Tools are changed often on this robot's last axis, and they bolt to this part by ISO 9409-1-63-4-M6: 80 mm outside, a 40 mm recess, four M6 threads and a 6 mm pin hole on a 63 mm circle. Behind it is a reducer's output, 68 mm across, with eight M4 threads on a 53 mm circle and a 5 mm hole for a clocking pin. The tool's face must stand 19.5 mm from the output's face. A fixed ring of 81.2 mm bore surrounds it. Torque peaks at 56 N m, and the load is 16 kg, centred 150 mm out. 150 a year are needed.

Both faces are given, so what is left is to fit two screw patterns into one disc. I turn the eight M4 holes by 22.5°, so that each lies 22.5° from the nearest tool thread. That leaves about 5 mm of metal between a counterbore and an M6 thread.

The counterbores are 10 mm deep. The heads sit well under the tool's face, and 9.5 mm of steel stays beneath them. At about 6.7 kN a screw and a friction of 0.15, eight M4 hold 8 × 6.7 × 0.15 × 26.5 = 213 N m, far above the peak.

C45 keeps its threads and recess through many tool changes, where aluminium would wear. On the back, a 3 mm lip fits over the output and centres the piece. The clocking pin's hole is reamed slightly small, so that pin stays in the flange.

CAD program (CadQuery, mm):

```python
"""Tool flange."""

import math
import cadquery as cq

FLANGE_DROP = 140  # wrist centre to tool face
LEAD = 0.5  # lead-in chamfer
PIN_TIGHT = {12: 0.02, 5: 0.01}  # the seats of diamond pins in gear case, flanges and cheek are reamed this much under
MARK_D, MARK_DEPTH = 3, 1.5  # drilled marks that meet across a joint where its encoder is set
M4_CLEAR, M4_SINK = 4.5, 8  # ISO 4762: clearance hole, counterbore
M6_PITCH = 1
NOSE_SEAT = -104
TOOL_D, TOOL_CIRCLE, TOOL_RECESS, TOOL_PIN = 80, 63, 40, 6  # ISO 9409-1-63-4-M6
OUT_D, OUT_FACE, OUT_CIRCLE, OUT_SCREWS = 68, 16.5, 53, 8
POINT = math.tan(math.radians(20))  # a 140 degree drill


def spun(points):
    """A turned piece from half its section, (radius, z)."""
    return cq.Workplane("XZ").polyline(points).close().revolve(360, (0, 0, 0), (0, 1, 0))


def stepped(d, depth, core_d, further):
    """The cutter of a tapped or reamed blind hole, with its core drilled further."""
    r, core = d / 2, core_d / 2
    return spun([(0, 0), (r, 0), (r, -depth), (core, -depth), (core, -depth - further), (0, -depth - further - core * POINT)]).val()


TOOL_T = FLANGE_DROP + NOSE_SEAT - OUT_FACE
TOOL_SINK = 10
TOOL_RECESS_DEPTH = 6
TOOL_FLANGE = [
    (0, 0),
    (OUT_D / 2, 0),
    (OUT_D / 2, -3 + LEAD),
    (OUT_D / 2 + LEAD, -3),
    (TOOL_D / 2 - LEAD, -3),
    (TOOL_D / 2, -3 + LEAD),
    (TOOL_D / 2, TOOL_T - 1),
    (TOOL_D / 2 - 1, TOOL_T),
    (TOOL_RECESS / 2 + LEAD, TOOL_T),
    (TOOL_RECESS / 2, TOOL_T - LEAD),
    (TOOL_RECESS / 2, TOOL_T - TOOL_RECESS_DEPTH),
    (0, TOOL_T - TOOL_RECESS_DEPTH),
]

top = cq.Workplane("XY", origin=(0, 0, TOOL_T))

# output screws, counterbored
piece = (
    spun(TOOL_FLANGE)
    .faces(">Z").workplane(origin=(0, 0, TOOL_T))
    .polarArray(OUT_CIRCLE / 2, 22.5, 360, OUT_SCREWS)
    .cboreHole(M4_CLEAR, M4_SINK, TOOL_SINK)
)

# The dowel that clocks a reducer's output stands midway between two of its screws.
piece = (
    piece.faces(">Z").workplane(origin=(0, 0, TOOL_T))
    .pushPoints([(0, OUT_CIRCLE / 2)])
    .hole(5 - PIN_TIGHT[5])
)

# tool screws, ISO 9409-1
tap = stepped(6, 12, 6 - M6_PITCH, 2 * M6_PITCH)
piece = piece.cut(top.polarArray(TOOL_CIRCLE / 2, 45, 360, 4).eachpoint(lambda loc: tap.moved(loc), True))

# tool pin, ISO 9409-1
ream = stepped(TOOL_PIN, 8, TOOL_PIN - 0.2, 1)
piece = piece.cut(top.pushPoints([(TOOL_CIRCLE / 2, 0)]).eachpoint(lambda loc: ream.moved(loc), True))

# zero mark, not shown
mark = spun([(0, 1), (MARK_D / 2, 1), (MARK_D / 2, -MARK_DEPTH), (0, -MARK_DEPTH - MARK_D / 2 * POINT)]).val()
piece = piece.cut(
    cq.Workplane("XZ", origin=(0, -TOOL_D / 2, TOOL_T - 7))
    .pushPoints([(0, 0)])
    .eachpoint(lambda loc: mark.moved(loc), True)
)

result = piece
```
